This panel roofs both wheel arches and the sill between them on the left of a delivery rover, 50 a year. Measure from the rover's centreline and the midpoint between its axles, with the front negative. The panel joins a steel deck rail whose outer face is at 273 mm and whose top corner has a 3 mm radius; both tops must be level. The body that is lowered round it has its inner face at 408 mm from -571 to 546, tapering to 316 at -706 and 313 at 632, and needs foam strips to pass at the tops of the arches, at -280 and 280. M6 body screws rise through it at 296 mm across, at -428.5 and 456.5, each backed by a lug. Over the arches the body ends just above the panel, and steel flares that slope outward are welded to the panel's outer edge. An arm from the rail supports it near 0, out to 399 mm. Wheels throw water and stones at it.

It has to weld to a steel rail and take body screws, so it is steel: 1.2 mm DC01, laser-cut and folded, with zinc-rich primer under the powder coat because of the stones.

The outline stays just inside the body's inner face. The inner edge sits 0.55 mm inside the rail's outer face, where the tube's corner has dropped by 1.27 mm, just over the sheet's thickness. So the tops come level without a step.

Between the arches the outer edge would be a long free strip. I turn it down by 14 mm over a length of 500 mm, from -250 to 250, which stiffens it and clears the end of the supporting arm. At each end of this fold the edge is cut back by 6 mm over 30 mm, to let the foam strips through.

The two body-screw holes are 10 mm for M6, since two welded assemblies meet there and need room to settle.

The part in OpenSCAD (millimetres):

```openscad
// Deck wing left. Roofs both arches and the sill of one side; its edge is turned down between the arches.
//
// The origin lies on the floor, 522 below the panel's top; x points to the rover's left and y to its rear.

$fn = 96;

WING = 1.2;
SEAM = 0.05;  // each welded edge of a panel stands back by this much
BODY_GAP = 2.5;
DECK_Z = 522;
FRAME_X = 273;  // outer face of the rails and posts
BELT_X = 408;
BELT_FRONT = -571;
BELT_REAR = 546;
NOSE_Y = -723;
BAND_TOP = 481;
NOSE_X = 316;
BROW_Z = 811;
FRONT_BROW_Y = -586;
TAIL_Y = 632.5;
TAIL_X = 313;
SILL_REAR = 152;  // the sill reaches equally far to the front
ARCH_RUN = 128;  // the arch slants up from the sill over this length
FRONT_BAY_FRONT = -441;  // bulkhead faces
REAR_BAY_REAR = 469;
FOOT = 25;
BODY_SCREW_X = 296;
BODY_HOLE = 10;
TRIM_BACK = 0.85;
RAIL_LAP = 0.55;  // the inner edge lies in the rail's round corner
RELIEF = 6;  // depth of the notches beside the fold
RELIEF_RUN = 30;
LIP = 14;
eps = 0.1;

nose_belt_y = NOSE_Y + (FRONT_BROW_Y - NOSE_Y) * (DECK_Z - BAND_TOP) / (BROW_Z - BAND_TOP);
body_screws = [for (y = [FRONT_BAY_FRONT + FOOT / 2, REAR_BAY_REAR - FOOT / 2]) [BODY_SCREW_X, y]];

arch_top = SILL_REAR + ARCH_RUN;
relief_x = BELT_X - TRIM_BACK - RELIEF;
fold_x = BELT_X - BODY_GAP;
fold_length = 2 * (arch_top - RELIEF_RUN - SEAM);
bend = 2 * WING;  // outer radius of the fold

module belt() {
    end_gap = BODY_GAP + SEAM;
    intersection() {
        offset(delta = -TRIM_BACK)
            polygon([
                [NOSE_X, nose_belt_y],
                [BELT_X, BELT_FRONT],
                [BELT_X, BELT_REAR],
                [TAIL_X, TAIL_Y],
                [FRAME_X - 5, TAIL_Y],
                [FRAME_X - 5, nose_belt_y]
            ]);
        translate([FRAME_X - RAIL_LAP, nose_belt_y + end_gap])
            square([BELT_X - FRAME_X, TAIL_Y - nose_belt_y - 2 * end_gap]);
    }
}

module panel() {
    translate([0, 0, -WING])
        linear_extrude(WING)
            difference() {
                belt();
                // the arch seals pass here
                translate([relief_x, -arch_top - SEAM])
                    square([2 * RELIEF, 2 * (arch_top + SEAM)]);
            }
}

// The edge between the arches, turned down around the bend.
module lip() {
    step = 360 / $fn;
    centre = [fold_x - bend, -bend];
    rotate([90, 0, 0])
        linear_extrude(fold_length, center = true)
            polygon([
                [relief_x - 1, -WING],
                [relief_x - 1, 0],
                for (a = [90 : -step : 0]) centre + bend * [cos(a), sin(a)],
                [fold_x, SEAM - LIP],
                [fold_x - WING, SEAM - LIP],
                for (a = [0 : step : 90]) centre + WING * [cos(a), sin(a)]
            ]);
}

translate([0, 0, DECK_Z])
    difference() {
        union() {
            panel();
            lip();
        }
        for (p = body_screws)
            translate([p[0], p[1], -WING - eps])
                cylinder(d = BODY_HOLE, h = WING + 2 * eps);
    }
```
